The balancing cylinders of a robot end in eyes that swing on pins. Something must keep each eye off the iron beside it.

Start from the middle of the eye. It is 40 mm wide, and a spherical bearing, 40 x 80 x 28, sits in its centre, so the bearing's inner ring ends 14 mm from the middle and the eye itself at 20. The pin is 39.96 mm. At the cylinder's rear, an M12 screw of class 12.9 clamps the inner ring through your part against the column, with about 70 kN; one is needed there. At the front the eye floats in a fork 48 mm wide, with one on each side. Two cylinders make six on a robot, or 1800 a year. The eye must never rub, and your part may touch only the inner ring, which is about 52 across.

A plain ring on the pin does it, turned from C45 bar and blackened. It is 8 mm wide: the eye stands 6 mm proud of the bearing, so 2 mm of air is left between eye and iron. In the fork two rings and the bearing take 28 + 16 = 44 of the 48 mm, and the eye can find its own place.

The outside is 50, so the ring bears on the inner ring alone. The bore is 40.2 and slips over the pin by hand.

Where it is clamped, the faces inside the 0.5 mm chamfers measure pi / 4 x (49^2 - 41.2^2) = 553 mm2, so 70 kN presses with 127 MPa. Normalised C45 bears that without hardening. Both faces are alike and it can't be fitted the wrong way round.

CAD program (CadQuery, mm):

```python
"""Eye spacer."""

import cadquery as cq

EYE_SPACER = (50, 8)
PIN_D = 40


def make_ring(bore, outside, width, edge=0):
    """A washer, bush or bearing in one piece."""
    ring = cq.Workplane("XY").circle(outside / 2).circle(bore / 2).extrude(width)
    return ring.edges("%CIRCLE").chamfer(edge) if edge else ring


SPACER_RING = (PIN_D + 0.2, *EYE_SPACER, 0.5)

result = make_ring(*SPACER_RING)
```
